- Links the shoulder and elbow housings of a small robot arm. Their faces are parallel, on one axis, 131.5 mm apart.
- Shoulder end: socket of 81 mm bore, 11 mm deep, in a 90 mm barrel. Six M3 x 10 radial screws, 4 mm inside the mouth, reach 6.5 mm into this part.
- Elbow end: socket of 66 mm bore, 10 mm deep, in a 75 mm barrel. Six M2.5 x 8 radial screws, 3.5 mm inside the mouth, reach 4.5 mm in.
- Both screw rings stand at 20, 90, 150, 210, 270 and 340 degrees from the same side line.
- Three flat leads pass through, and are drawn in by hand.
- Bending of 39 N m in use and 80 N m at worst. Stiffness counts, since the load hangs up to 0.6 m further out.
- Visible, indoors, 200 a year.

Stiffness decides the section, not strength. A tube of 66 mm outside and 56 mm bore has a second moment of about 449,000 mm⁴. At 80 N m it sees only 6 MPa. At 39 N m it bends by 0.00017 rad over its length, which is about 0.10 mm at a load 0.6 m away.

The housings' barrels are wider than this tube, so each end flares at 40 degrees to a 2 mm collar that bears on the housing's face. The spigots have 0.04 mm of play and stop 0.5 mm short of the socket floors, so the collars alone set the length.

The 56 mm bore runs straight through. It leaves 12.5 mm of wall for the M3 threads and 5 mm for the M2.5 ones, which break through. The M2.5 screws reach 4.5 mm in, so their tips stay inside the wall. A 58 mm bore would save 73 g, but it leaves these screws only 4 mm of wall, and their tips would stand 0.5 mm into the bore and could chafe the leads. I have the threads' inner edges deburred, since the leads are drawn in past them.

At 200 a year I turn it from thick 6061 tube, drill both screw rings in a jig and anodise it clear. A welded tube with end rings would need turning afterwards anyway.

The part in CadQuery (millimetres):

```python
"""Upper arm tube."""

import math
import cadquery as cq

PITCH = {2.5: 0.45, 3: 0.5}
DRILL_POINT = 0.3  # length of a 118 degree point, times the drill
SLIP = 0.04  # play of a shaft that slides into its seat
UPPER_ARM = 243.5
UPPER_TUBE_D, UPPER_TUBE_BORE = 66, 56  # the wall covers the tips of the elbow end's screws; deburr their threads inside
TUBE_COLLAR = 2
FLARE = 40  # degrees


class Size:
    """One size of joint. Its z runs from the housing's output face to the cap; the branch lies along x."""

    def __init__(self, barrel, band, spigot, radial_screw):
        self.r = barrel / 2
        self.band = band
        self.spigot = spigot  # coupling under the band
        self.radial_screw = radial_screw
        self.plug = band + 3  # depth of a coupling


LARGE = Size(barrel=90, band=8, spigot=81, radial_screw=3)
MEDIUM = Size(barrel=75, band=7, spigot=66, radial_screw=2.5)
SHOULDER_BRANCH, ELBOW_BRANCH = 63, 49
UPPER_TUBE_L = UPPER_ARM - SHOULDER_BRANCH - ELBOW_BRANCH
RING_OF_SIX = (20, 90, 150, 210, 270, 340)
BAND_SEAT = 1


def chamfered(corners):
    """An outline of (r, z) in which every (r, z, size) has become a chamfer."""
    outline = []
    for before, corner, after in zip(corners[-1:] + corners[:-1], corners, corners[1:] + corners[:1]):
        if len(corner) == 2:
            outline.append(corner)
            continue
        for other in (before, after):
            share = corner[2] / math.dist(corner[:2], other[:2])
            outline.append(tuple(c + (o - c) * share for c, o in zip(corner[:2], other[:2])))
    return outline


def radial_length(s):
    return {3: 10, 2.5: 8}[s.radial_screw]


def spigot_bore(s, z):
    """The cutter of a tapped hole that runs inwards along x at height z."""
    size, pitch = s.radial_screw, PITCH[s.radial_screw]
    mouth, lead, drill = s.spigot / 2, 0.3, size - pitch
    thread = radial_length(s) - (s.r - BAND_SEAT - s.spigot / 2) + 1.2
    depth = thread + 1.5 * pitch
    return (
        cq.Workplane("XZ", origin=(0, 0, z))
        .polyline([
            (mouth + lead, 0),
            (mouth + lead, size / 2),
            (mouth - thread, size / 2),
            (mouth - thread, drill / 2),
            (mouth - depth, drill / 2),
            (mouth - depth - DRILL_POINT * drill, 0),
        ])
        .close()
        .revolve(360, (0, 0, 0), (1, 0, 0))
    )


def tube_section(low, high, length, d, bore):
    """A tube that flares to a collar and a spigot at each end; z = 0 is the lower collar's face."""
    corners = []
    for s, z, inward in ((low, 0, 1), (high, length, -1)):
        spigot, end, flare = (s.spigot - SLIP) / 2, z - inward * (s.plug - 0.5), (s.r - 0.3 - d / 2) / math.tan(math.radians(FLARE))
        side = [(bore / 2, end, 0.5), (spigot, end, 0.6), (spigot, z), (s.r - 0.3, z), (s.r - 0.3, z + inward * TUBE_COLLAR), (d / 2, z + inward * (TUBE_COLLAR + flare))]
        corners += side[::inward]
    return corners


def make_tube(low, high, length, d, bore):
    tube = (
        cq.Workplane("XZ")
        .polyline(chamfered(tube_section(low, high, length, d, bore)))
        .close()
        .revolve(360, (0, 0, 0), (0, 1, 0))
    )
    for cutter in (spigot_bore(low, -low.band / 2), spigot_bore(high, length + high.band / 2)):
        for angle in RING_OF_SIX:
            tube = tube.cut(cutter.rotate((0, 0, 0), (0, 0, 1), angle))
    return tube


result = make_tube(LARGE, MEDIUM, UPPER_TUBE_L, UPPER_TUBE_D, UPPER_TUBE_BORE)
```
